- On the input shaft of a robot's wrist reducer, this part passes a clamping force from a ball bearing to the reducer's wave generator.
- Datum: the bearing's face. Its inner ring is 8 mm bore and 10.6 mm outside; its outer ring starts at 11 mm, flush with the inner one, and hardly turns.
- The wave generator's flat face is 11 mm from the datum. Its bore is 10 mm.
- The shaft between them is 7.99 mm in diameter.
- Around it, the reducer's output has a 14 mm bore and turns 80 times more slowly.
- Clamping force about 4 kN; up to 5,300 rpm.
- Runs in grease.
- 400 a year.

The two ends ask for different diameters. At the generator the ring must reach well beyond the 10 mm bore to have anything to press on. I make it 13 mm there, which leaves 0.5 mm all round in the output's 14 mm bore.

At the bearing, 13 mm would rub on the outer ring. So the first 1.5 mm is turned down to 10.6 mm, the size of the inner ring, and touches only that.

The bore is reamed to 8 mm, so the spacer slides on the shaft and stays centred. Its length is 11 mm.

The narrow end is the most heavily pressed. After the chamfers on ring and spacer, the contact runs from 8.8 to 9.8 mm in diameter, or 14.6 mm². At 4 kN that is about 270 MPa, which C45 bar takes without hardening. Aluminium would be at its limit and could settle, which would loosen the clamp.

The part in CadQuery (millimetres):

```python
"""Bend spacer. The bearing's face is at z = 20, and z runs toward the wave generator."""

import cadquery as cq

SMALL_SHAFT = 8
WAVE17_LENGTH = 28
GENERATOR_END = 11
CHEEK_Y = 48

BEND_HUB_Y = CHEEK_Y - WAVE17_LENGTH
EDGE = 0.4

BEND_GENERATOR_Y = BEND_HUB_Y + GENERATOR_END
STEP_Y = BEND_HUB_Y + 1.5
NOSE_R, BODY_R, BORE_R = 10.6 / 2, 13 / 2, SMALL_SHAFT / 2

# The (radius, z) points, with a lead-in at both ends and on the step's corner that stands out
profile = [
    (NOSE_R - EDGE, BEND_HUB_Y),
    (NOSE_R, BEND_HUB_Y + EDGE),
    (NOSE_R, STEP_Y),
    (BODY_R - EDGE, STEP_Y),
    (BODY_R, STEP_Y + EDGE),
    (BODY_R, BEND_GENERATOR_Y - EDGE),
    (BODY_R - EDGE, BEND_GENERATOR_Y),
    (BORE_R + EDGE, BEND_GENERATOR_Y),
    (BORE_R, BEND_GENERATOR_Y - EDGE),
    (BORE_R, BEND_HUB_Y + EDGE),
    (BORE_R + EDGE, BEND_HUB_Y),
]

result = cq.Workplane("XZ").polyline(profile).close().revolve(360, (0, 0, 0), (0, 1, 0))
```
